Two brass faces of a lamp's elbow turn on each other about an upright axis, ten times a day for ten years, and they shouldn't rub brass on brass. Design what goes between them, at most 0.5 mm thick.

Both faces are 17.6 mm across. A steel shank, 9.96 mm thick, passes through the middle. A 2 mm pin stands out of the upper face, 6.6 mm from the axis, and runs in an arc groove 2.2 mm wide in the lower face, over 324 degrees. A spring presses the faces together with 60 N, and the lamp's head adds 0.36 N m of tilt. There is grease. The edge can be seen from close by. We need 20,000 a year.

The piece has to be thin, hard and smooth, and it must let the pin through. It is blanked from hard stainless spring strip, 0.3 mm thick, with bore and notch pierced in the same stroke, then tumbled to take off the burr. Stainless needs no plating, which would wear away here.

It is 17.6 mm across, flush with both faces, so it uses their full width against tilt. The bore is 10.1 mm, which clears the shank.

A notch 2.1 mm wide runs from the bore out to the pin. The pin therefore carries the washer round with the upper face, and all sliding takes place on the lower one, steel on brass. Opening the notch inward avoids a thin bridge between pin and bore, and leaves 1.15 mm of metal outside the pin.

CAD program (FreeCAD, mm):

```python
"""Thrust washer. Steel between the elbow's brass faces; the stop pin takes it round with the hub."""

import FreeCAD as App
import Part
from FreeCAD import Vector

HUB_D = 18
EDGE = 0.2
BEARING_D = 10
THRUST_T = 0.3
PIN_D = 2
PIN_R = 6.6


def tube(outside, bore, length):
    return Part.makeCylinder(outside / 2, length).cut(Part.makeCylinder(bore / 2, length))


THRUST_D, THRUST_PLAY = HUB_D - 2 * EDGE, 0.1

slot_r = (PIN_D + THRUST_PLAY) / 2
slot_end = Part.Arc(
    Vector(-PIN_R, slot_r, 0),
    Vector(-PIN_R - slot_r, 0, 0),
    Vector(-PIN_R, -slot_r, 0),
).toShape()
slot_sides = Part.makePolygon([
    Vector(-PIN_R, -slot_r, 0),
    Vector(0, -slot_r, 0),
    Vector(0, slot_r, 0),
    Vector(-PIN_R, slot_r, 0),
])
slot = Part.Face(Part.Wire([slot_end] + slot_sides.Edges)).extrude(Vector(0, 0, THRUST_T))
washer = tube(THRUST_D, BEARING_D + THRUST_PLAY, THRUST_T).cut(slot).removeSplitter()

result = washer
Part.show(result)
```
